Two tilting axes of a drone's camera gimbal need end stops that work with the power off, or their cables would wind up; each has one of these pieces on its fixed side, 200 a year in all. Heights count from the motor's seat: the motor is 24 mm across and 13 mm high, and only its lowest 4.5 mm stands still; it sits on the round end, 24 mm wide and 5 mm thick, of an arm that leaves as a strip 18 mm wide. The moving link's face lies at 13 mm, and from it a 2 mm pin at 13.3 mm radius reaches back to 9.5 mm, resting a quarter turn clockwise from the strip, seen from the link; it must stop at 95° each way, against a motor peak of 0.06 N m.

The pin already circles just outside the motor, so a thin drum round the motor can stop it without taking any more length. At 13.3 mm radius the motor's peak is 0.06 / 0.0133 = 4.5 N, about 1 MPa on the notch's end, which sintered PA12 takes easily.

The drum is 28 mm across. Its 24.2 mm bore slips over the motor's fixed base, and above that it opens to 25 mm so that the rotor turns clear. A 5 mm skirt is bonded round the arm's round end, so that the motor can still be unscrewed, and a gap of 18.2 mm in it straddles the strip, which also sets the drum's angle.

The rim ends at 12.2 mm, 0.8 mm under the moving link. Its notch is 3.5 mm deep and spans 99.3° each way: 95° of travel plus 4.3° for half the pin's width.

The model, in CadQuery:

```python
"""Tilt drum."""

import math
import cadquery as cq

BOND = 0.1  # glue line
GM_D = 24
GM_BASE_H = 4.5
LINK_T = 5
LINK_W = 18
DRUM_D, DRUM_H, DRUM_NOTCH = 28, 12.2, 3.5  # a drum covers each motor, and a pin of the next link runs in the notch of its rim
STOP_R = 13.3
STOP_PIN = (2, 8)
TILT_STOP = 95


def half_section(*points):
    """A closed outline of radius and height, ready to revolve about z."""
    return cq.Workplane("XZ").polyline(points).close()


travel = TILT_STOP
skirt = LINK_T
gap = LINK_W

half = travel + math.degrees(math.asin(STOP_PIN[0] / 2 / STOP_R))
r, fit, clear = DRUM_D / 2, GM_D / 2 + BOND, GM_D / 2 + 0.5
drum = half_section(
    (fit, -skirt),
    (r - 0.8, -skirt),
    (r, 0.8 - skirt),
    (r, DRUM_H),
    (clear, DRUM_H),
    (clear, GM_BASE_H),
    (fit, GM_BASE_H - 0.4),
).revolve(360, (0, 0), (0, 1))
drum = drum.cut(
    cq.Workplane("XY", origin=(0, r, -skirt)).box(gap + 2 * BOND, r, skirt, centered=(True, True, False))
)
notch = (
    half_section((fit, DRUM_H), (fit, DRUM_H - DRUM_NOTCH), (r + 1, DRUM_H - DRUM_NOTCH), (r + 1, DRUM_H))
    .revolve(2 * half, (0, 0), (0, 1))
    .rotate((0, 0, 0), (0, 0, 1), -half)
)

result = drum.cut(notch)
```
